- The piece joins a palletizing robot's last reducer to the customer's gripper.
- Above: a reducer output 136 mm across, with twelve M10 threads, 18 deep, on a 104 circle, the first at 15 degrees. A 10 mm diamond dowel stands 12 out of it, 30 from the axis, at 30 degrees seen from above. The reducer's fixed case begins 8 above the output face.
- Below: a face to ISO 9409-1-125-6-M10, with six M10 threads on a 125 circle, an 80 mm pilot bore and a 10 mm dowel hole.
- The gripper must come off without loosening the reducer's joint.
- An 8 mm gauge pin has to find the axis's zero from the side. The fixed ring above has a like hole, 52 above the output face; at zero it stands straight over the flange's, at 270 degrees.
- Load: 180 kg hanging, 1,500 N m of peak torque.
- Dusty hall. 200 a year.

Two screw circles, 104 and 125, have to share one disc. It is C45, turned from bar, drilled and blackened, 160 mm across.

The twelve screws to the reducer go in from below and are sunk 20 mm, so the gripper's face stays flat and comes off by itself. Under their heads 15 mm remain, and an M10x30 then reaches 15 into the output. By friction they hold 12 x 37 kN x 0.15 x 0.052 m = 3.5 kN m, against 1.5.

The counterbores are turned half a pitch from the gripper's threads, which leaves 4 mm of steel between them, and 3 mm to the pilot bore. That bore is 13 deep.

On top, a recess 4 deep centres the flange on the output. Its rim stays 4 clear of the fixed case. A 10 mm hole through the pilot's floor takes the reducer's dowel, and a radial hole of 8 takes the gauge pin.

The part in OpenSCAD (millimetres):

```openscad
// Tool flange.

$fn = 96;

LEAD_IN = 0.6;       // chamfer of bores and shaft ends
POINT = 140;         // of the drills

// M10 screws
SCREW = 10;
PITCH = 1.5;
TAP_DRILL = 8.5;
CLEARANCE = 11;
COUNTERBORE = 18;

WRIST_CARRIER = 136;
WRIST_DOWEL = [30, 30];     // radius and angle of the dowel in the output face, which clocks the link
DOWEL = 10;
ZERO_PIN = 8;               // the gauge pin for the axis's zero; its hole in the rim is blind

FIT = 0.05;

// ISO 9409-1-125-6-M10
TOOL_FLANGE_THICK = 35;
TOOL_FACE = 160;
TOOL_CIRCLE = 125;
TOOL_SCREWS = 6;
TOOL_PILOT = 80;
PILOT_FLOOR = -22;
RIM = 4;                    // height of the rim round the reducer's carrier

WRIST_OUTPUT_CIRCLE = 104;
WRIST_OUTPUT_SCREWS = 12;

module polar(radius, angle) {
    rotate([0, 0, angle]) translate([radius, 0, 0]) children();
}

module bolt_circle(diameter, count, start = 0) {
    for (k = [0 : count - 1])
        polar(diameter / 2, start + 360 * k / count) children();
}

// Turns a hole to be drilled upward from the face at z.
module down(z) {
    translate([0, 0, z]) rotate([180, 0, 0]) children();
}

// A drilled hole from z = 0 downward: steps are [diameter, depth], and the last one ends in the drill's point.
module hole(steps) {
    eps = 0.5;
    last = steps[len(steps) - 1];
    point = last[1] + last[0] / 2 / tan(POINT / 2);
    rotate_extrude()
        polygon([
            [0, eps],
            for (k = [0 : len(steps) - 1])
                each [
                    [steps[k][0] / 2, k == 0 ? eps : -steps[k - 1][1]],
                    [steps[k][0] / 2, -steps[k][1]]
                ],
            [0, -point]
        ]);
}

// The round piece, with the outer corners chamfered.
module blank() {
    outside = TOOL_FACE / 2;
    pilot = TOOL_PILOT / 2;
    carrier = (WRIST_CARRIER + FIT) / 2;
    bottom = -TOOL_FLANGE_THICK;
    rotate_extrude($fn = 360)
        polygon([
            [outside - LEAD_IN, bottom],
            [outside, bottom + LEAD_IN],
            [outside, RIM - LEAD_IN],
            [outside - LEAD_IN, RIM],
            [carrier + LEAD_IN, RIM],
            [carrier, RIM - LEAD_IN],
            [carrier, 0],
            [0, 0],
            [0, PILOT_FLOOR],
            [pilot, PILOT_FLOOR],
            [pilot, bottom + LEAD_IN],
            [pilot + LEAD_IN, bottom]
        ]);
}

difference() {
    blank();

    // screws into the reducer's output, under counterbores
    down(-TOOL_FLANGE_THICK)
        bolt_circle(WRIST_OUTPUT_CIRCLE, WRIST_OUTPUT_SCREWS, 15)
            hole([[COUNTERBORE, 20], [CLEARANCE, TOOL_FLANGE_THICK + 1]]);

    // threads for the tool, drilled three pitches further
    down(-TOOL_FLANGE_THICK)
        bolt_circle(TOOL_CIRCLE, TOOL_SCREWS)
            hole([[SCREW, 20], [TAP_DRILL, 20 + 3 * PITCH]]);

    // the tool's dowel
    down(-TOOL_FLANGE_THICK)
        polar(TOOL_CIRCLE / 2, 30)
            hole([[10, 12]]);

    // the reducer's dowel
    polar(WRIST_DOWEL[0], WRIST_DOWEL[1])
        down(PILOT_FLOOR)
            hole([[DOWEL, 24]]);

    // the zero pin, in the rim
    translate([0, -TOOL_FACE / 2, -12])
        rotate([90, 0, 0])
            hole([[ZERO_PIN, 8]]);
}
```
